A tow arm's fork turns on a 25 mm vertical shaft, and below the lower bearing one part must do two jobs. It passes a shaft nut's clamping force to the bearing's inner ring, which is 32 mm across, and it carries the fork's lower lug sideways. From the bearing's lower face, the lug lies nominally 16 to 20 mm down and has a 30 mm reamed hole. The fork is welded, so the lug may sit a millimetre or so high or low and must not be strained by the nut. A jerk loads the lug with 2.6 kN sideways. The nut is 32 mm across. Dry surroundings; 300 a year.

If the nut pressed on the lug, it would bend the fork by whatever the welding left over. So the clamping force goes through a sleeve that slides in the lug's hole. The lug is held sideways but floats up and down.

The sleeve is 22 mm long: 16 mm to the lug, 4 mm through it and 2 mm proud. The nut therefore meets the sleeve first, even with the lug over a millimetre low.

The outside is 29.95 mm, for 0.05 mm of play in the hole. The bore is 25.05 mm, with a 0.5 mm lead-in at each end so that it starts easily on the shaft. In the lug, 2.6 kN on 30 × 4 mm is 22 MPa, so turned S235 tube is enough. Zinc keeps it from rusting in the hole.

CAD program (FreeCAD, mm):

```python
"""Lug sleeve. z = 0 is the middle of its length, 11 mm below the bearing's lower face."""

import FreeCAD as App
import Part
from FreeCAD import Vector

PIVOT_L = 84
PIVOT_BEARING = (25, 32, 47, 12)
ROOT_T = 4
LUG_REACH = 62
SLEEVE_D, SLEEVE_PROUD = 30, 2  # the sleeve slides in the lower lug, so the welded fork's width needs no fit
LUG_SPACER_L = LUG_REACH - ROOT_T - PIVOT_L / 2
PIN_PLAY = 0.05


def half_section(*corners):
    """The (radius, z) outline of a turned piece."""
    points = [Vector(r, 0, z) for r, z in corners]
    return Part.Face(Part.makePolygon(points + points[:1]))


def ring_section(bore, d, z0, z1, lead=0):
    """The half section of a sleeve, with a lead-in at both ends of its bore."""
    r = bore / 2
    inside = [(r + lead, z1), (r, z1 - lead), (r, z0 + lead), (r + lead, z0)] if lead else [(r, z1), (r, z0)]
    return half_section((d / 2, z0), (d / 2, z1), *inside)


SLEEVE_L = LUG_SPACER_L + ROOT_T + SLEEVE_PROUD
bore = PIVOT_BEARING[0] + 0.05
d = SLEEVE_D - PIN_PLAY
length = SLEEVE_L
lead = 0.5

section = ring_section(bore, d, -length / 2, length / 2, lead)
result = section.revolve(Vector(0, 0, 0), Vector(0, 0, 1), 360)
Part.show(result)
```
